Front panel of a white benchtop instrument, the part that users see and touch; 300 a year.
- Datum: bench z = 0, front face y = 0, middle x = 0.
- The body runs from z = 10 to 534. Side covers begin at x = ±102 and have 32 mm corner radii. The top panel begins at y = 48, the base plate at y = 36.4. Seams are 0.4 mm.
- A door, 155 × 168 with 11 mm corners, centred at z = 158, slides out through it and needs 1 mm all round.
- A screen, 182 × 174, centred at z = 384, has a raised part on top, 106 wide and 7 high. It tilts out 35° about an axis at z = 475.5, y = 13.5.
- Upright ribs stiffen the panel from behind at x = ±97.
- Wiped with 70% ethanol.

One sheet can make the whole front, with the curves at top and bottom. I take 1.5 mm DC01, laser-cut both openings in the flat, roll the ends to 32 mm outside radius to match the side covers, and powder coat it white.

The panel is 203.2 mm wide, which leaves the 0.4 mm seams. At the top it runs back to y = 47.6, at the bottom to y = 36.

The door's opening is 157 × 170 with 12 mm corners, so the 1 mm gap stays even round the bends. The screen's opening is 188 × 185, centred at z = 386.5. It leaves 3 mm beside and below the screen and 1 mm over its raised part.

That leaves only 7.6 mm of sheet on each side of the screen. Alone, these strips would bend in handling, so the panel depends on the ribs behind them. Between the two openings, 51 mm of full-width sheet holds the sides together.

The model, in FreeCAD:

```python
"""Fascia. x and y are as in the brief; z = 0 is at the panel's mid-height, 272 mm above the bench."""

import math

import FreeCAD as App
import Part
from FreeCAD import Vector

SHEET = 1.5
HEIGHT = 534
FLOOR = 10
CORNER = 32
SEAM_X, SEAM_Y, SEAM = 102, 48, 0.4  # where the side covers and the top panel meet the fascia, and the gap there
PANEL_W, MID_Z = 2 * (SEAM_X - SEAM), (FLOOR + HEIGHT) / 2
DOOR_W = 155
DOOR_H = 168
DOOR_R = 11
DOOR_Z = 158
DOOR_GAP = 1
RECESS_W, RECESS_H, RECESS_Z, RECESS_R = 188, 185, 386.5, 6
LIP = 4  # straight piece behind the bottom bend


def course(off=0):
    """Edges of the bent sheet's section from the top seam to the bottom lip, off to the inside."""
    x = -PANEL_W / 2
    top, bottom = HEIGHT - MID_Z, FLOOR - MID_Z
    mid = (CORNER - off) * math.sqrt(0.5)
    a = Vector(x, SEAM_Y - SEAM, top - off)
    b = Vector(x, CORNER, top - off)
    bc = Vector(x, CORNER - mid, top - CORNER + mid)
    c = Vector(x, off, top - CORNER)
    d = Vector(x, off, bottom + CORNER)
    de = Vector(x, CORNER - mid, bottom + CORNER - mid)
    e = Vector(x, CORNER, bottom + off)
    f = Vector(x, CORNER + LIP, bottom + off)
    edges = [
        Part.LineSegment(a, b).toShape(),
        Part.Arc(b, bc, c).toShape(),
        Part.LineSegment(c, d).toShape(),
        Part.Arc(d, de, e).toShape(),
        Part.LineSegment(e, f).toShape(),
    ]
    return edges, a, f


def opening(width, height, radius, z):
    """Cutter for a rounded opening through the front, centred on x."""
    box = Part.makeBox(width, 3 * SHEET, height, Vector(-width / 2, -SHEET, z - height / 2))
    corners = [e for e in box.Edges if e.BoundBox.YLength > SHEET]
    return box.makeFillet(radius, corners)


outer, outer_start, outer_end = course()
inner, inner_start, inner_end = course(SHEET)
bottom_end = Part.LineSegment(outer_end, inner_end).toShape()
top_end = Part.LineSegment(inner_start, outer_start).toShape()
side = Part.Face(Part.Wire([*outer, bottom_end, *reversed(inner), top_end]))
fascia = side.extrude(Vector(PANEL_W, 0, 0))

fascia = fascia.cut(opening(RECESS_W, RECESS_H, RECESS_R, RECESS_Z - MID_Z))
fascia = fascia.cut(opening(DOOR_W + 2 * DOOR_GAP, DOOR_H + 2 * DOOR_GAP, DOOR_R + DOOR_GAP, DOOR_Z - MID_Z))

result = fascia
Part.show(result)
```
